When an acrylic guard door is shut, its two free corners need something solid behind them; otherwise they can be pushed inwards and the safety switch becomes the stop.

Each stop is fastened to the rear face of a steel post:
- The post is 50 mm tube with a 4 mm wall, tapped M4 in two places, 16 mm apart in height and 15 mm in from the post's outer side.
- The door's inner face lies 5 mm in from that outer side, square to the post's rear face.
- The door's free edge starts 2.5 mm behind the post.
- A push of 150 N may land on one corner alone.
- The stop should back at least 15 mm of the door.

Make 20 a year, for indoor use.

The door's face is 10 mm from the screws' line, so a block 20 mm wide, screwed through its middle, lies just against the door. It stands 20 mm out from the post and backs 20 − 2.5 = 17.5 mm of the pane.

At worst 150 N acts at the block's tip and tries to tilt it: 150 x 20 / 10 = 300 N, shared by two M4 screws. That is little for them, so there is no need for a welded bracket.

I mill the block from 6061 flat bar, 30 mm high, with 2 mm corners. The screw heads are sunk 5 mm, below the surface. That leaves 15 mm under them, so an M4 x 20 reaches right through the post's 4 mm wall. It is left bare.

The model, in build123d:

```python
"""Door stop."""

from functools import cache
from build123d import *

CLEARANCE = {2.5: 2.9, 3: 3.4, 4: 4.5, 5: 5.5, 6: 6.6, 8: 9, 10: 11}
COUNTERBORE = {2.5: 5, 3: 6.5, 4: 8, 5: 10, 6: 11}
DOOR_STOP_W, DOOR_STOP_L, DOOR_STOP_T, DOOR_STOP_PITCH, DOOR_STOP_SINK = 20, 30, 20, 16, 5
CUT = Mode.SUBTRACT
UP, DOWN, TO_LEFT, TO_RIGHT, TO_FRONT, TO_BACK = (0, 0, 1), (0, 0, -1), (-1, 0, 0), (1, 0, 0), (0, -1, 0), (0, 1, 0)
TURNS = {UP: Rot(0, 0, 0), DOWN: Rot(180, 0, 0), TO_LEFT: Rot(0, -90, 0), TO_RIGHT: Rot(0, 90, 0), TO_FRONT: Rot(90, 0, 0), TO_BACK: Rot(-90, 0, 0)}


def facing(way, level, spots):
    """Places on a face that looks along way and lies at level; spots hold the other two coordinates."""
    k = [abs(v) for v in way].index(1)
    return [Pos(*spot[:k], level, *spot[k:]) * TURNS[way] for spot in spots]


def on_face(way, level, spots):
    return Locations(*facing(way, level, spots))


def rod(d, z0, z1, mode=Mode.ADD):
    with Locations((0, 0, (z0 + z1) / 2)):
        Cylinder(d / 2, z1 - z0, mode=mode)


def pad(w, d, r, z0, z1, spots=((0, 0),), mode=Mode.ADD):
    """A boss or pocket with round corners."""
    with BuildSketch(Plane.XY.offset(z0)) as outline:
        with Locations(*spots):
            RectangleRounded(w, d, r)
    extrude(outline.sketch, amount=z1 - z0, mode=mode)


def drilled(d, depth):
    rod(d, -depth, 0, CUT)


def counterbored(m, depth, sink):
    drilled(CLEARANCE[m], depth)
    drilled(COUNTERBORE[m], sink)


def pair(half):
    return -half, half


@cache
def make_door_stop():
    """The shut door lies on two of these, so that its corners can't be pushed in.

    Drawn lying down: z = 0 is on the post's rear face, y runs along the post's height, and the door meets the side at x = -10.
    """
    with BuildPart() as piece:
        pad(DOOR_STOP_W, DOOR_STOP_L, 2, 0, DOOR_STOP_T)
        with on_face(UP, DOOR_STOP_T, [(0, y) for y in pair(DOOR_STOP_PITCH / 2)]):
            counterbored(4, DOOR_STOP_T, DOOR_STOP_SINK)
    return piece.part


result = make_door_stop()
```
